Carries a drone motor on top of its pod. 12,000 a year.

- Datum: the motor shaft's axis, with the arm toward -x.
- Motor, above: flange 43 mm across with four M3 threads, 3 mm deep, on a 25 mm circle at 45 degrees. Its four 8 mm air holes lie 14.5 mm out, on the axes; the phase leads come down through one.
- The shaft's end and a 7 mm clip stand 2.5 mm below the flange.
- Pod, below: four M2.5 screws come up through 4 mm spacers on a 46 mm circle at 45 degrees, and end 3 mm above the spacers. A 7 mm soft gasket surrounds each spacer.
- The arm's socket rises beside the plate and ends 24 mm from the shaft.
- Thrust 25 N upward, torque 0.54 N m.

At 12,000 a year a flat part pays for a press tool, so this is one blank of 5052-H32 with its holes pierced in the same stroke.

It is 3 mm thick. That gives the pod screws 3 mm of thread, all that their length can use, and it hides the shaft's end and clip inside a 9 mm centre hole. The smallest pierced hole, 3.3 mm for the motor screws, is still wider than the sheet is thick. The M2.5 holes are drilled and tapped afterwards.

Four 8 mm holes continue the motor's air holes, so air and phase leads pass straight through. The disc is 49 mm across, and round ears of 3.5 mm radius cover the gaskets. On the arm's side it is cut straight at 23.5 mm, which leaves 0.5 mm to the socket.

The part in OpenSCAD (millimetres):

```openscad
// Motor plate.

$fn = 96;

eps = 0.01;

CLEAR_3 = 3.3;

function polar(radius, angle) = [radius * cos(angle), radius * sin(angle)];
function circle_of(radius, count, first = 0) =
    [for (k = [0 : count - 1]) polar(radius, first + 360 * k / count)];

POD_D = 50;
EAR_R = 3.5;
POD_SPOTS = circle_of(23, 4, 45);
POD_FLAT = -23.5;
POD_TAP = 2.5;
CORNER_R = 2;
MOTOR_PLATE_T = 3;
MOTOR_SPOTS = circle_of(12.5, 4, 45);
VENT_SPOTS = circle_of(14.5, 4);
VENT_D = 8;
SHAFT_WAY = 9;

// Rounds the inner corners, then the outer ones.
module round_corners(r) {
    offset(r = r) offset(delta = -r)
        offset(r = -r) offset(delta = r)
            children();
}

module motor_plate_sketch() {
    round_corners(CORNER_R)
        difference() {
            union() {
                circle(r = POD_D / 2 - 0.5, $fn = 192);
                for (p = POD_SPOTS)
                    translate(p) circle(r = EAR_R);
            }
            translate([POD_FLAT - 5, 0])
                square([10, POD_D], center = true);
        }
}

// Cuts a hole of diameter d through the plate at each spot.
module drill(spots, d) {
    for (p = spots)
        translate([p[0], p[1], -eps])
            cylinder(d = d, h = MOTOR_PLATE_T + 2 * eps);
}

module motor_plate() {
    difference() {
        linear_extrude(MOTOR_PLATE_T) motor_plate_sketch();
        drill([[0, 0]], SHAFT_WAY);
        drill(MOTOR_SPOTS, CLEAR_3);
        drill(VENT_SPOTS, VENT_D);
        drill(POD_SPOTS, POD_TAP);
    }
}

motor_plate();
```
